- At the end of a robot column's turn, a block under the turning table pushes this slide against one of two fixed shock absorbers. Peak force: 105 kN, either way.
- Datum: the guides' floor, midway between the absorbers.
- Guides: 26 mm wide, 45 high, from 86 to 161 mm out on each side; closed from below after the slide is in.
- Absorber heads: axes 82 mm up, faces 35 mm out on each side, stroke 48.
- From 120 to 145 mm up, the slide passes a deck slot 27 mm wide and 162 long. The slot's ends must stop it after 49 mm.
- The block's web is 24 mm thick and sweeps from 160 to 185 mm up, with a wider foot above.
- The slide's mid-plane lies 162 mm from the turning axis. The centred slide must stay untouched up to 170° from the block's opposite position.
- 100 a year.

The force enters high and leaves at the absorber, so the slide is an upside-down T: a long bar in the guides and a stem between the heads. It is laser cut in one piece from 25 mm wear plate, which at its nominal thickness leaves 0.5 mm on each side in the guides. Rolled plate can come 1 mm thicker, though, or slightly bowed, and would jam there. So the slide may measure 25.5 mm at most, bow included, which still leaves 0.25 mm on each side; one that measures more has its faces ground down to that.

The stem is 64 mm wide. That gives 3 mm of idle way to each head and 49 mm to each end of the slot. At the absorber it sees 105,000 × 89 / (25 × 64² / 6) = 550 MPa.

The tip narrows to 22 mm, so the block first touches it at about 171°. Its foot sees 105,000 × 13 / (25 × 22² / 6) = 680 MPa, which mild steel wouldn't bear; 450 HB plate yields near 1,200. The tip ends 3 mm under the block's foot.

The bar is 340 mm long and 44 deep. At full travel its trailing end still has 35 mm in the guide. Radii of 4 mm ease the inner corners.

The part in build123d (millimetres):

```python
"""Stop slide. Its bar runs in the guides, its stem stands between the absorbers' heads and its tip in the stop block's way:
550 MPa in the stem, 570 in the bar and 680 at the tip's foot.
x runs along the bar from its middle, y is up from its underside, and the plate's thickness lies along z."""

from build123d import *

SLIDE_T = 25  # plate as rolled; faces ground where it measures over 25.5, bow included
SLIDE_L = 340
SLIDE_BAR = 44
SLIDE_R = 4
STEM_W, STEM_TOP, TIP_W, TIP_FOOT, SLIDE_H = 64, 135, 22, 158, 182

half = [(SLIDE_L / 2, 0), (SLIDE_L / 2, SLIDE_BAR), (STEM_W / 2, SLIDE_BAR), (STEM_W / 2, STEM_TOP), (TIP_W / 2, TIP_FOOT), (TIP_W / 2, SLIDE_H)]
with BuildPart() as slide:
    with BuildSketch() as sketch:
        Polygon(*half, *[(-x, y) for x, y in half[::-1]], align=None)
        fillet(sketch.vertices().filter_by(lambda v: round(v.Y) in (0, SLIDE_BAR, TIP_FOOT)), SLIDE_R)
    extrude(amount=SLIDE_T)

result = slide.part
```
